A small steel box on the front of a polishing machine's wall holds the main switch and fuses, and this part closes its top; 60 are made a year. The box's body is 190 wide and 78 deep outside, folded from 2 mm sheet with outer bend radii of 4, and the part is welded onto its upper edge. The main switch sits on top, has a 22 mm threaded neck and a body 68 wide and 64 deep, needs its wiring space on the left-hand half as seen from the front, and is turned by hand in a place where water splashes.

The roof has to seal to the body and hold the switch steady. I use the same 2 mm DC01 as the body, since equal thicknesses weld with little distortion and both are painted together.

The outline follows the body, 190 x 78 with corners of 4, so the weld runs along one even edge with no ledge for slurry.

A single 22.3 hole takes the switch's neck. Seen from the front, it lies 35 to the left of the middle, and 42 from the back. The switch's body then ends 4 inside the front edge and 26 inside the side, and its flat base keeps direct splashes off the hole. That base alone is no seal: water lying on the roof can creep under it to live terminals, so the switch must be bought with a sealing ring under its base.

Everything is laser-cut in one pass, with no bends.

A plain round hole wouldn't hold the switch steady: only the nut's grip would keep it from turning with the hand and twisting its wires. So the hole has a notch 3.2 wide at its back, measuring 24.1 from the notch's floor to the hole's opposite edge, and the switch must have a locating nib that fits it. The switch's sealing ring must cover the notch too.

The part in OpenSCAD (millimetres):

```openscad
// Mains box roof. The origin is the middle of the back edge, on the underside; y runs to the front, so +x is to the left as seen from the front.

$fn = 96;

SHEET_T = 2;
CONTROL_HOLE = 22.3;
CONTROL_NOTCH = [3.2, 24.1];  // for the switch's locating nib: width, and from its floor to the hole's opposite edge
MAINS_BOX = [190, 78];

ISOLATOR_AT = [35, 42];

module box_end(box) {
    r = 2 * SHEET_T;
    translate([-box[0] / 2, 0])
        offset(r = r) offset(delta = -r)
            square([box[0], box[1]]);
}

module control_hole() {
    circle(d = CONTROL_HOLE);
    translate([-CONTROL_NOTCH[0] / 2, CONTROL_HOLE / 2 - CONTROL_NOTCH[1]])
        square([CONTROL_NOTCH[0], CONTROL_NOTCH[1] - CONTROL_HOLE / 2]);
}

linear_extrude(height = SHEET_T)
    difference() {
        box_end(MAINS_BOX);
        translate(ISOLATOR_AT) control_hole();
    }
```
